A robot's 2 mm aluminium deck has a 204 mm hole, and above it stands a fixed drum with a 216 mm bore, whose lower edge is 4.5 mm over the deck with a foam seal between. The part, 100 a year, keeps standing rainwater out of the hole and ties the deck to the drum, so that the seal stays shut when a 3 g shock pulls the deck with 90 N. Measured from the deck's top on the drum's axis, the drum has two opposite 5.5 mm holes at 11 mm height, on a line 18 degrees clockwise from straight ahead as seen from above, and a drive unit reaches out to a radius of 106 mm from 24 mm upward.

A low ring welded to the deck does both jobs: it is a dam against water and a flange for screws. I roll it from a strip of 2 mm 5052-H32, the deck's own kind of metal, and weld its seam.

Its outside is 213 mm, which leaves 1.5 mm all round to the drum's bore. Two 8 mm holes, 11 mm up, take rubber well nuts for M4; their flanges fill the gap and allow for a ring that isn't quite round. At 90 N each screw carries 45 N, which is little for a 2 mm wall.

The inside is 209 mm, so a ledge of 2.5 mm is left round the deck's hole for a weld from within. The ring is 20 mm high: well above the screws, and 4 mm below the drive.

The model, in FreeCAD:

```python
"""Deck collar."""

import FreeCAD as App
import Part
from FreeCAD import Vector

SKIN = 2
SHELL_GAP = 1.5
WELL_NUT = (8, 11, 11)  # hole, flange, length; its rubber flange fills SHELL_GAP and its body follows the screw
DECK_Z = 630
DRUM_D = 220
DRUM_SCREW_Z, DRUM_SCREW_ANGLE = (705, 641), -18
COLLAR_D, COLLAR_Z1 = DRUM_D - 2 * (SKIN + SHELL_GAP), 650  # the deck's collar, inside the drum


def through_hole(d, depth, point, normal):
    """A cutter that reaches depth to either side of point."""
    return Part.makeCylinder(d / 2, 2 * depth, point - normal * depth, normal)


def make_deck_collar():
    """About the drum's axis, with x straight ahead and the deck's top at z = DECK_Z. Welded all round from inside, it keeps water from the deck's hole, and hangs the deck on the drum."""
    collar = tube(COLLAR_D, COLLAR_D - 2 * SKIN, COLLAR_Z1 - DECK_Z)
    collar.translate(Vector(0, 0, DECK_Z))
    for point, normal in radial(COLLAR_D / 2, DRUM_SCREW_Z[1]):
        collar = collar.cut(through_hole(WELL_NUT[0], 2 * SKIN, point, normal))
    return collar


def tube(outer, inner, length):
    return Part.makeCylinder(outer / 2, length).cut(Part.makeCylinder(inner / 2, length))


def radial(radius, z):
    """Two opposite places at that radius about the drum's axis, each with its outward direction."""
    places = []
    for turn in (0, 180):
        normal = App.Rotation(Vector(0, 0, 1), DRUM_SCREW_ANGLE + turn).multVec(Vector(1, 0, 0))
        places.append((normal * radius + Vector(0, 0, z), normal))
    return places


result = make_deck_collar()
Part.show(result)
```
